Children build on this cover, which closes a toy's battery block of 4 x 4 studs and keeps the lithium cell out of reach (30,000 a year). Coordinates run from the centre of the block's underside, front towards -y, in mm. It stands on a base 31.8 square with 2.5 corner radii, at z 3.2; its stud seats are at z 19.2. The circuit board's top is at z 9.8. Two terminals, 4.8 across, rise at (±12, -12) to z 20.9 and must be bare from z 13 up. Three sockets for 5 x 2.5 plugs open upward at x = -4, 0 and 4, y -11.4, and a lamp shines at (0, -3.2). A micro-USB port opens on the +x side at y -1, z 11, with a lamp at y 6.5. At the rear a switch cap 3.2 wide and 3.4 high slides ±1.5 about x 0, z 10.9. Contacts 2.4 high wrap the front lower corners for 7.4 each way.

I mould the cover in blue ABS with 1.2 mm walls and weld it to the base, so a child can't open it. It has twelve studs; the front row gives way to terminals and sockets.

Round each terminal the corner steps down to z 12.8, which bares the metal, with a 5.0 mm hole for it. The three plug windows are 2.8 x 5.3 mm, and at 4 mm pitch 1.2 mm bars remain between them.

Side cores form the port's 9.6 x 4.2 mm opening, its lamp hole and the switch window. The window is 6.6 mm wide: 3.2 for the cap, 3.0 of travel and 0.2 spare at each end. A dish round it, about 0.6 mm deep in the drafted wall, lets a fingertip reach the cap and leaves 0.56 mm of wall at the window's lower edge, the thinnest place.

Two ribs inside come down to 0.1 mm above the board's rear and keep it from rising. The front lower corners are notched for the contacts, and the notches' upper edges hold these down.

CAD program (build123d, mm):

```python
"""Battery cover."""

import math
from build123d import *

PITCH = 8
GAP = 0.2  # every outline is this much under the grid
PLATE = 3.2
BRICK = 3 * PLATE
STUD_D = 4.88
STUD_H = 1.7
STUD_EDGE = 0.15
DRAFT = 0.6
MODULE_H = 2 * BRICK
PLAY = 0.1  # round what the housings trap or locate
RIB = 1.1
PCB = 0.8
PLUG_W = 5
PLUG_T = 2.5
PLUG_ROOM = 0.3
CUBE, CUBE_R, CUBE_WALL = 4 * PITCH - GAP, 2.5, 1.2
STEP_Z, STEP_R = 12.8, 3  # steps round the posts
POST_AT = 1.5 * PITCH
POST_D = 4.8
MOUTH_PITCH = 4  # of the three outputs
LAMP_AT, LAMP_D = (0, -3.2), 1.4
MAIN_PCB_Z = 9
MAIN_PCB_TOP = MAIN_PCB_Z + PCB
LEDGE_X = 10
USB_Y, USB_SHELL, USB_FLARE = -1, (4.3, 7.5, 2.45), (0.7, 0.25)  # micro-USB B; its flared mouth overhangs the board
USB_Z = MAIN_PCB_TOP + USB_SHELL[2] / 2
USB_W, USB_H = 9.6, 4.2  # its opening
USB_CHANNEL = (0.4, 8.4)  # in the cover's wall: the mouth ends 0.9 behind the face, and a mated plug leaves 1.3
CHARGE_LAMP_Y = 6.5
SWITCH_BODY = (9.7, 2.6, 1.4)
SWITCH_WINDOW, SWITCH_DISH = (6.6, 3.7), (11, 8, 0.7)  # a dish round the window takes the fingertip
SLIDER_UP = 0.4
STRIP_H = 2.4
STRIP_REACH = 7.4
UP = (Align.CENTER, Align.CENTER, Align.MIN)


def row(count):
    return [(k - (count - 1) / 2) * PITCH for k in range(count)]


def grid(along, across):
    return [(x, y) for x in row(along) for y in row(across)]


def stud(bore=0):
    with BuildPart() as knob:
        Cylinder(STUD_D / 2, STUD_H, align=UP)
        chamfer(knob.edges().sort_by(Axis.Z)[-1], STUD_EDGE)
        if bore:
            Cylinder(bore / 2, STUD_H, align=UP, mode=Mode.SUBTRACT)
    return knob.part


WINDOW = (PLUG_W + PLUG_ROOM, PLUG_T + PLUG_ROOM)
CUBE_IN = CUBE - 2 * CUBE_WALL
POSTS = [(-POST_AT, -POST_AT), (POST_AT, -POST_AT)]
MOUTHS = [(k * MOUTH_PITCH, -POST_AT + 0.6) for k in (-1, 0, 1)]
SWITCH_Z = MAIN_PCB_TOP + SWITCH_BODY[2] / 2


def cube_body(inset, top):
    """The cover's outer body, or with an inset the room inside it."""
    with BuildPart() as body:
        with BuildSketch(Plane.XY.offset(PLATE)):
            RectangleRounded(CUBE - 2 * inset, CUBE - 2 * inset, CUBE_R - inset)
        extrude(amount=top - PLATE, taper=DRAFT)
        with BuildSketch(Plane.XY.offset(STEP_Z - inset)):  # the two steps round the posts
            with Locations(*[(math.copysign(2 * PITCH, x), -2 * PITCH) for x, _ in POSTS]):
                RectangleRounded(2 * (PITCH + inset), 2 * (PITCH + inset), STEP_R + inset)
        extrude(amount=PITCH, taper=-DRAFT, mode=Mode.SUBTRACT)
    return body.part


def port_openings():
    with BuildSketch() as openings:
        with Locations((USB_Y, USB_Z)):
            RectangleRounded(USB_W, USB_H, 1.6)
        with Locations((CHARGE_LAMP_Y, USB_Z)):
            Circle(LAMP_D / 2)
    return openings.sketch


def switch_opening(wide, high):
    with BuildSketch() as opening:
        with Locations((0, SWITCH_Z + SLIDER_UP)):
            RectangleRounded(wide, high, 0.4)
    return opening.sketch


def contact_notches():
    with BuildPart() as room:
        with Locations(*[(math.copysign(CUBE / 2, x), -CUBE / 2, PLATE) for x, _ in POSTS]):
            Box(2 * STRIP_REACH + 0.2, 2 * STRIP_REACH + 0.2, STRIP_H + 0.1, align=UP)
    return room.part


with BuildPart() as cover:
    add(cube_body(0, MODULE_H))
    add(cube_body(CUBE_WALL, MODULE_H - CUBE_WALL), mode=Mode.SUBTRACT)
    with Locations(*[(x, y, MODULE_H) for x, y in grid(4, 4) if y > -POST_AT]):
        add(stud())
    for x in (LEDGE_X, -LEDGE_X):  # ribs hold the board down on its ledges
        with BuildSketch(Plane.XY.offset(MODULE_H - CUBE_WALL)):
            with Locations((x, CUBE_IN / 2 - 0.4)):
                Rectangle(RIB + 0.1, 2)
        extrude(amount=MAIN_PCB_TOP + PLAY - MODULE_H + CUBE_WALL, taper=DRAFT)
    with BuildSketch(Plane.XY.offset(MAIN_PCB_TOP)):
        with Locations(*POSTS):
            Circle(POST_D / 2 + 0.1)
        with Locations(*MOUTHS):
            Rectangle(*reversed(WINDOW))
        with Locations(LAMP_AT):
            Circle(LAMP_D / 2)
    extrude(amount=MODULE_H, mode=Mode.SUBTRACT)
    with BuildSketch(Plane.YZ.offset(CUBE / 2)):
        add(port_openings())
    extrude(amount=-2 * CUBE_WALL, mode=Mode.SUBTRACT)
    with BuildSketch(Plane.XY.offset(PLATE)):  # the port's mouth rides up this channel
        with Locations((CUBE_IN / 2, USB_Y)):
            Rectangle(2 * USB_CHANNEL[0], USB_CHANNEL[1] + 2 * PLAY)
    extrude(amount=USB_Z + USB_SHELL[2] / 2 + USB_FLARE[1] + PLAY - PLATE, taper=DRAFT, mode=Mode.SUBTRACT)
    for sunk, size in ((0, SWITCH_DISH[:2]), (SWITCH_DISH[2], SWITCH_WINDOW)):
        with BuildSketch(Plane.XZ.offset(sunk - CUBE / 2)):
            add(switch_opening(*size))
    loft(mode=Mode.SUBTRACT)
    with BuildSketch(Plane.XZ.offset(-CUBE / 2)):
        add(switch_opening(*SWITCH_WINDOW))
    extrude(amount=2 * CUBE_WALL, mode=Mode.SUBTRACT)
    add(contact_notches(), mode=Mode.SUBTRACT)

result = cover.part
```
